Please design the holder that keeps a battery down in the boat's electronics case. A cradle already stops the battery sideways.

Datum: the cradle's floor under the battery's centre, z up, y along the battery.

- Battery: 66 wide (x), 146 long (y), 52 high, 1.02 kg. It rests on foam with its underside at z = 3.5 and its top at z = 55.5.
- A 5 mm foam pad goes on top and should be squeezed to 3.5 mm. Foam 2 mm thick at each end should be squeezed to 1.4 mm.
- Fixing points: M4 threads at y = ±88, x = 0, in a seat level with z = 0.
- The power plug stands on top of the battery and begins 19 mm from its middle in x.
- The case wall is at y = 106.

The boat gets dropped and can roll over: allow ten times the battery's weight, 100 N upward. The case is dry inside. Batteries are changed with a hand tool. 200 a year.

One folded strip does it: a hat over the battery with a foot at each end. I take 2 mm aluminium 5052, which folds without cracking at an inside radius of 2 mm, and tumble it so that no edge cuts foam or fingers.

The inside height is 59 mm: battery top at 55.5 plus 3.5 mm of squeezed foam. The inside length is 148.8 mm, which leaves 1.4 mm for the foam at each end. The feet reach to y = 97.4, clear of the wall, with 4.5 mm holes at ±88.

A width of 30 mm keeps the edge 4 mm from the plug. It is also strong enough: 100 N spread over the 151 mm crown, taken as simply supported, gives 1.9 N m. On a section modulus of 20 mm³ that is 94 MPa, about half of what this alloy bears before it yields.

CAD program (build123d, mm):

```python
"""Battery clamp."""

from build123d import *

SIDES = (-1, 1)  # the ends toward -y and +y
CLEAR = {3: 3.4, 4: 4.5, 5: 5.5, 8: 9}  # clearance holes
BATTERY = (66, 146, 52)
FOAM_SQUEEZED = 3.5
CLAMP_W, CLAMP_T, CLAMP_FOOT, CLAMP_HOLE = 30, 2, 22, 88
BATTERY_PLAY = 2.8
CLAMP_H = BATTERY[2] + 2 * FOAM_SQUEEZED


def bent(plane, corners, thickness):
    """The section of a strip whose middle runs through corners, bent at an inside radius of one thickness."""
    with BuildSketch(plane) as section:
        with BuildLine():
            FilletPolyline(*corners, radius=1.5 * thickness)
        trace(line_width=thickness)
    return section.sketch


def clamp_corners():
    leg, t = (BATTERY[1] + BATTERY_PLAY + CLAMP_T) / 2, CLAMP_T
    return [(-leg - CLAMP_FOOT, t / 2), (-leg, t / 2), (-leg, CLAMP_H + t / 2), (leg, CLAMP_H + t / 2), (leg, t / 2), (leg + CLAMP_FOOT, t / 2)]


with BuildPart() as clamp:
    extrude(bent(Plane.YZ, clamp_corners(), CLAMP_T), amount=CLAMP_W / 2, both=True)
    with Locations(*((0, e * CLAMP_HOLE) for e in SIDES)):
        Hole(CLEAR[4] / 2)

result = clamp.part
```
